- Keeps a soft rubber neck from spreading, so that it seals on a metal spigot and resists being pulled off.
- Sits in a groove round the neck: floor 25 mm across, 4 mm high, floor corners of 0.5 mm radius. Taking the groove's lower face as zero, the neck above 4 mm is 27 mm across; the collar below 0 is 32.8 mm across.
- Goes on from above over the empty neck, which is pinched by hand.
- The worst load comes at assembly, when a barb passes inside: the rubber then presses outward at about 1 MPa (estimate). In use the pressure is lower but constant.
- 0 to 80 °C, oil traces, dust.
- 50,000 a year, at a cost of cents.

A closed hoop takes the rubber's pressure as plain tension, so it needs no joint or lock. Pinching the neck lets it pass whole.

PA6 stands oil and 80 °C, and at 50,000 a year an injection mould brings the piece down to cents. A turned metal ring would need cutting and deburring one by one.

The outside is 27 mm, flush with the free neck, which leaves a wall of about 0.97 mm. The barb's passage loads it to 1 × 12.5 / 0.97 = 13 MPa, low for PA6. The height of 4 mm fills the groove.

The bore's edges have a 0.5 mm radius to match the groove's corners and spare the rubber; the outer edges have 0.3 mm. Bore and outside both taper by 0.5 degrees for release from the mould.

CAD program (CadQuery, mm):

```python
"""Neck ring."""

from math import radians, tan
import cadquery as cq

NECK_D = 27
RING_H = 4
RING_BORE = 25  # leaves the neck 3.25 of its 5.5 wall while the barb passes
RING_EDGE = 0.3
RING_BORE_EDGE = 0.5  # and the corners of its groove in the neck
RING_DRAFT = 0.5

lean = RING_H * tan(radians(RING_DRAFT))
bore_corners = cq.selectors.BoxSelector(
    (0, -1, -1), (RING_BORE / 2 + RING_BORE_EDGE, RING_H + 1, 1)
)
outer_corners = cq.selectors.BoxSelector(
    (NECK_D / 2 - RING_EDGE, -1, -1), (NECK_D / 2 + 1, RING_H + 1, 1)
)
section = (
    cq.Sketch()
    .polygon(
        [
            (RING_BORE / 2 + lean, 0),
            (NECK_D / 2, 0),
            (NECK_D / 2 - lean, RING_H),
            (RING_BORE / 2, RING_H),
            (RING_BORE / 2 + lean, 0),
        ]
    )
    .vertices(bore_corners)
    .fillet(RING_BORE_EDGE)
    .reset()
    .vertices(outer_corners)
    .fillet(RING_EDGE)
    .reset()
)

result = cq.Workplane("XZ").placeSketch(section).revolve(360, (0, 0, 0), (0, 1, 0))
```
